Cover for the rack drive at the far end of a plasma table's gantry. It keeps sparks, dross and conductive dust off servo and belt, and holds an emergency stop button.

Datum: the end support's middle along the table (x, rearward), its inner plane (y, outward), the rail's centre (z, up). In mm:

- The support's outer rim lies at y 147. Its corners (x, z): (-210, 32), (-210, -73), (-165, -151), (165, -151), (210, -73), (210, 222), (-20, 222). The cover continues this outline.
- Four standoffs with M6 threads end at y 335, at x ±140, z 13 and -49.
- The servo reaches y 270.
- The button, a 22 mm type with a 60 mm disc, faces rearward at y 240, z -18. Its contacts go 48 deep.
- The beam passes over at z 237, out to y 262.

Fitters take the cover off, and handle its edges, to reach the belt. 40 a year.

This is a large, light shell at 40 a year, so it is cut from 2 mm DC01 sheet and folded, with no tool to pay back. One blank gives nine facets over eight bends. The six seams between them are welded over their full length, corners included, and dressed before the cover is coated. Left open, they let dust in, and the stop button's wall hangs on a single 105 mm bend, 97 mm from the button: a push of 100 N stresses that bend to about 140 MPa, where DC01 can begin to yield. Welded, the wall also spans the 202 mm from its foot to the roof, with the button 55 mm above the foot. With half of the push carried that way, the bend sees 70 MPa, and a strip of the wall as wide as the button's disc, less its hole, sees 80 MPa.

The roof falls at 45 degrees from the support's top, so dross and dust don't lie on it. It starts at z 219.3, 17.7 mm under the beam, and comes down to z 32 at y 337. That depth leaves 65 mm between the servo and the inside of the outer face. The front slope and the lower corners carry on the support's own lines.

The cover seats on the four standoffs, through 6.6 mm holes in its outer face. Its edge stops 1.5 mm short of the support, so that the cast rim can't hold it off them. The roof's edge is cut square to the 45 degree slope, so at full length its inside corner comes within 0.3 mm of the rim. The roof is therefore cut 1.7 mm shorter there, which keeps that corner at 1.5 mm too. Left open, the gap lets conductive dust fall onto the servo, along the top above all. So a strip of soft silicone foam, 10 mm wide and 3 mm thick, is stuck all round to the support's 10 mm rim, and the cover squeezes it to 1.5 mm.

The rear wall has a 22.5 mm hole for the stop button. Cut edges are brushed to a 0.3 mm break because hands meet them, and the cover is powder-coated.

CAD program (build123d, mm):

```python
"""Drive cover far."""

import math
from itertools import pairwise
from build123d import *

X, Y, Z = Vector(1, 0, 0), Vector(0, 1, 0), Vector(0, 0, 1)
SIDES = (-1, 1)  # near, far
CUT = Mode.SUBTRACT


def frame(origin, z, x=None):
    """A place whose z axis points along z."""
    return Location(Plane(origin, x_dir=x or (Y if abs(z.X) > 0.9 else X), z_dir=z))


def spots(way, xs, ys, zs):
    """A grid of places on a face that looks along way."""
    xs, ys, zs = ([v] if isinstance(v, (int, float)) else v for v in (xs, ys, zs))
    return [frame((x, y, z), way) for x in xs for y in ys for z in zs]


def row(count, pitch, middle=0):
    return [middle + (k - (count - 1) / 2) * pitch for k in range(count)]


def within(frames, places):
    return [f * p for f in frames for p in places]


def raised(places, height):
    return within(places, [Pos(0, 0, height)])


def tan(degrees):
    return math.tan(math.radians(degrees))


CLEAR = {3: 3.4, 4: 4.5, 5: 5.5, 6: 6.6, 8: 9, 10: 11, 12: 13.5, 16: 17.5, 24: 26}
SQUARE_H = 40
BUTTON_HOLE = 22.5
EDGE_BREAK = 0.3  # brushed onto cut edges that a hand meets
BASE_W = 1750
SHOULDER = 2
SEAT_Y = BASE_W / 2 - SHOULDER
RAIL_Z = 763
GANTRY_X, SUPPORT_Y = 1695, SEAT_Y + SQUARE_H
BLOCK_X = row(2, 280)
SUPPORT_L, SUPPORT_D, SUPPORT_TOP, SUPPORT_BROW, SUPPORT_CHIN, SUPPORT_SOLE, SUPPORT_CHAMFER = 420, 147, 222, 32, -73, -151, 45
SUPPORT_AT = [Pos(GANTRY_X, s * SUPPORT_Y, RAIL_Z) for s in SIDES]
SLOPE_RUN = SUPPORT_TOP - SUPPORT_BROW  # front and cover both slope at 45 degrees
COVER_D = SUPPORT_D + SLOPE_RUN
COVER_T = 2
COVER_TUCK = 25
COVER_SEAM = 1.5
STANDOFF_Z = (13, -49)
GANTRY_STOPS = [at * frame((SUPPORT_L / 2, s * 240, -18), X, Z) for s, at in zip(SIDES, SUPPORT_AT)]  # a stop button in the back of each drive cover


def rod(d, z0, z1, at=(Pos(),), mode=Mode.ADD):
    """A cylinder on the z axis of each place."""
    with Locations(*raised(at, (z0 + z1) / 2)):
        Cylinder(d / 2, abs(z1 - z0), mode=mode)


def drill(at, d, depth):
    rod(d, -depth, 0, at, CUT)


def folded_box(t, *facets, seam=0.3):
    """Sheet folded round a convex shape at an inside radius of t, from the corners of its outside faces.
    Each facet hangs by a bend on the first one that shares an edge with it; other shared edges are seams."""
    facets = [[Vector(c) for c in f] for f in facets]
    middle = sum((c for f in facets for c in f), Vector()) / sum(map(len, facets))
    normal = lambda f: (f[1] - f[0]).cross(f[2] - f[1]).normalized()
    facets = [f if normal(f).dot(f[0] - middle) > 0 else f[::-1] for f in facets]
    edges = [list(pairwise([*f, f[0]])) for f in facets]
    beside = [[next((j for j, other in enumerate(edges) if (b, a) in other), None) for a, b in own] for own in edges]
    parent = [min(j for j in near if j is not None) if i else None for i, near in enumerate(beside)]
    angle = lambda i, j: normal(facets[i]).get_angle(normal(facets[j]))
    flats = []
    for i, f in enumerate(facets):
        inset = [0 if j is None else 2 * t * tan(angle(i, j) / 2) if j == parent[i] or i == parent[j] else t * tan(angle(i, j) / 2) + seam for j in beside[i]]
        ways = [(b - a).normalized() for a, b in edges[i]]
        flats.append([c + (ways[k] * inset[k - 1] - ways[k - 1] * inset[k]) / ways[k - 1].cross(ways[k]).length for k, c in enumerate(f)])
    for i, flat in enumerate(flats):
        n, j = normal(facets[i]), parent[i]
        if i:
            k, m = beside[i].index(j), beside[j].index(i)
            a, b = flat[k], flat[(k + 1) % len(flat)]
            way = (b - a).normalized()
            start = a + way * max(0, (flats[j][(m + 1) % len(flats[j])] - a).dot(way))
            end = b + way * min(0, (flats[j][m] - b).dot(way))
            section = Face(Wire.make_polygon([start, end, end - n * t, start - n * t]))
            revolve(section, Axis(a - n * 2 * t, way), angle(i, j))
        extrude(Face(Wire.make_polygon(flat)), t, dir=-n)


def seen_from(origin, places):
    """Places in the coordinates of the piece that stands at origin."""
    return within([origin.inverse()], places)


def break_edges(part, size, among=None):
    """Chamfers the long square edges that cutting leaves on sheet; size 0 gives the piece as it is cut."""
    if size:
        faces = [(face, face.edges()) for face in part.faces()]
        normals = lambda edge: [face.normal_at(edge @ 0.5) for face, edges in faces if edge in edges]
        long = [edge for edge in (among or part.edges()).filter_by(GeomType.LINE) if edge.length > 25]
        chamfer([edge for edge in long if abs(Vector.dot(*normals(edge))) < 0.1], size)


edge = EDGE_BREAK

half, rim, sole = SUPPORT_L / 2, SUPPORT_D + COVER_SEAM, SUPPORT_L / 2 - SUPPORT_CHAMFER
rise = COVER_D - rim
brow, chin = ([(s * half, COVER_D, z) for s in SIDES] for z in (SUPPORT_BROW, SUPPORT_CHIN))
tuck = [(s * sole, COVER_D - COVER_TUCK, SUPPORT_SOLE) for s in SIDES]
peak = [(x, rim, SUPPORT_BROW + rise) for x in (rise - half, half)]
inner = lambda corner: (corner[0], rim, corner[2])
with BuildPart() as part:
    folded_box(  # its six seams are welded shut
        COVER_T,
        [*brow, *chin[::-1]],
        [*brow, *peak[::-1]],
        [brow[0], chin[0], inner(chin[0]), inner(brow[0])],
        [brow[1], chin[1], inner(chin[1]), peak[1]],
        [*chin, *tuck[::-1]],
        [*tuck, inner(tuck[1]), inner(tuck[0])],
        [brow[0], inner(brow[0]), peak[0]],
        *([c, t, inner(t), inner(c)] for c, t in zip(chin, tuck)),
    )
    split(bisect_by=Plane(peak[0], z_dir=Y - Z).offset(COVER_T - EDGE_BREAK))  # shortens the roof, whose inside corner leans toward the support
    drill(spots(Y, BLOCK_X, COVER_D, STANDOFF_Z), CLEAR[6], COVER_T)
    drill(seen_from(SUPPORT_AT[1], GANTRY_STOPS[1:]), BUTTON_HOLE, COVER_T)  # 22 hole
    break_edges(part, edge)

result = part.part
```
